Behind a drone's legs, a removable cross bar joins the two skids and supports a loudspeaker's rim. This part holds one end of the bar on a skid.

- Skid: round tube, 18 mm outside, its axis 14 mm above the floor. The part is fixed anywhere along it, without drilling the tube.
- Bar: 12 mm square tube, level and square to the skid. An M4 thumb screw, parallel to the skid, goes through it 30 mm from the skid's axis, on a line that rises by 20 degrees from the skid. The bar reaches 8 mm past the screw toward the skid.
- With the screw out, the bar must lift straight up.
- Loads: 77 N along the bar when the legs try to spread in a hard landing, and 10 N down.
- The thread is used at every fitting. Mud and rain-wet grass are normal.
- 8,000 a year.

I mould a collar with a fork in PA6-GF30, which stands wet ground and frequent handling. Slides form bore and slit.

The collar is 38 mm long with 2.5 mm walls. Only half of it, 19 mm, is slit and pinched by an M3 screw; the other half stays a closed ring and carries the fork, so clamping doesn't distort the fork. The slit half can spring open, but the closed half can't: with a bore of 18.0 mm, the tube's own size, it would have no play and jam on a tube that is slightly over size or thickly painted. Its bore is therefore 18.3 mm, which leaves 2.35 mm of wall. The slit's first 5 mm are held stiff by the closed ring beside them, so they are bored as wide; the last 14 mm, round the screw, stay at 18 mm and grip.

The cheeks face along the skid, 12.2 mm apart. The bar can thus cross them at 20 degrees and still lie flat on both, and it lifts out upward. Tilted like this, its corner reaches 9.6 mm past the screw, so the web that joins the cheeks starts at 10.2 mm.

Cheeks are 3 mm thick and 13 mm wide. Threads cut in plastic would soon wear, so one cheek is thickened to 4.2 mm round a 5 mm hole for a metal M4 insert. The other has a plain 4.2 mm hole. The 77 N pass through the thumb screw into both.

The model, in OpenSCAD:

```openscad
// Skid clip.

$fn = 96;
eps = 0.01;

DRAFT = 1.5;
CORE_DRAFT = 0.55;
CLEAR = 3.4;  // for an M3 screw

// the clamp's lugs and slit
LUG_R = 4.6;
LUG_HALF = 6;
LUG_SEAT = 3.6;
LUG_GAP = 4.4;
SLIT = 1.5;

SKID_D = 18;
BAR = 12;
BAR_END = 8;
BAR_PLAY = 0.1;
CLIP_WALL = 2.5;
CLIP_CHEEK = 3;
CLIP_HALF = 6.5;
CLIP_BOSS = 4.2;

// the closed half can't spring open, so its bore has play, as far as the slit's stiff root
CLIP_PLAY = 0.3;
CLIP_EASED = 5;

length = 38;
meet = 10;   // height of the bar's axis
reach = 30;  // from the tube's axis to the thumb screw

gap = BAR / 2 + BAR_PLAY;
slit_from = length - 19;
lug_reach = SKID_D / 2 + LUG_GAP;

// Sketch x and z; positive height grows toward -y.
module side(x, z) {
    translate([x, 0, z]) rotate([90, 0, 0]) children();
}

// The taut solid round circles [x, y, r], narrowing by the draft both ways.
module pad(circles, half, draft) {
    hull()
        for (c = circles, way = [0, 1])
            translate([c[0], c[1], 0]) mirror([0, 0, way])
                cylinder(h = half, r1 = c[2], r2 = c[2] - half * tan(draft));
}

module rounded_pad(x0, x1, y0, y1, r) {
    pad([for (x = [x0 + r, x1 - r], y = [y0 + r, y1 - r]) [x, y, r]], CLIP_HALF, CORE_DRAFT);
}

module square_pad(w, h) {
    narrowing = 2 * CLIP_HALF * tan(CORE_DRAFT);
    hull()
        for (way = [0, 1])
            mirror([0, 0, way])
                linear_extrude(CLIP_HALF, scale = [1 - narrowing / w, 1 - narrowing / h])
                    square([w, h], center = true);
}

// A fork that a bar is screwed into.
module fork() {
    root = reach - (SKID_D / 2 - 1);
    side(-reach, meet) {
        rounded_pad(-6, root, gap, gap + CLIP_CHEEK, 1);
        rounded_pad(-6, root, -gap - CLIP_CHEEK, -gap, 1);
        rounded_pad(-5, 5, -gap - CLIP_BOSS, -gap, 1);
        translate([BAR_END + 2.2 + CLIP_WALL / 2, 0, 0])
            square_pad(CLIP_WALL, 2 * (gap + 1));
    }
}

module clamp_lugs() {
    side(0, length - 6)
        pad([[-(SKID_D / 2 - 1), 0, LUG_R], [-lug_reach, 0, LUG_R]], LUG_HALF, DRAFT);
}

// The tube's bore, with a lead-in at each mouth.
module bore() {
    grip = slit_from + CLIP_EASED;
    eased = (SKID_D + CLIP_PLAY) / 2;
    r = SKID_D / 2;
    rotate_extrude()
        polygon([
            [0, -eps], [eased + 0.5, -eps], [eased + 0.5, 0], [eased, 0.5], [eased, grip],
            [r, grip], [r, length - 0.5], [r + 0.5, length], [r + 0.5, length + eps], [0, length + eps]
        ]);
}

module slit() {
    x = lug_reach + LUG_R + 1;
    translate([-x, -SLIT / 2, slit_from])
        cube([x, SLIT, length - slit_from + eps]);
}

// The screw's hole, the seat of its head and the trap of its nut.
module clamp_seats() {
    narrowing = 10 * tan(CORE_DRAFT);
    side(-lug_reach, length - 6) {
        cylinder(h = 4 * LUG_HALF, d = CLEAR, center = true);
        translate([0, 0, -LUG_SEAT - 10]) rotate(30)
            cylinder(h = 10, r1 = 5.7 / 2 / cos(30), r2 = (5.7 / 2 - narrowing) / cos(30), $fn = 6);
        translate([0, 0, LUG_SEAT])
            cylinder(h = 10, r1 = 6.2 / 2 - narrowing, r2 = 6.2 / 2);
    }
}

module clip_holes() {
    translate([-reach, 0, meet]) {
        translate([0, 0, gap - 2])
            cylinder(h = CLIP_CHEEK + 2 + 0.3, d = 4.2);
        translate([0, 0, -gap - CLIP_BOSS - 0.3])
            cylinder(h = CLIP_BOSS + 2 + 0.3, d = 5);  // for an M4 heat-set insert
    }
}

// A closed collar along z, pinched on its tube, with a fork that a bar is screwed into.
// As fitted, z lies level along the skid, and -x, toward the thumb screw, rises by 20 degrees.
module clip() {
    difference() {
        union() {
            fork();
            cylinder(h = length, d = SKID_D + 2 * CLIP_WALL);
            clamp_lugs();
        }
        bore();
        slit();
        clamp_seats();
        clip_holes();
    }
}

clip();
```
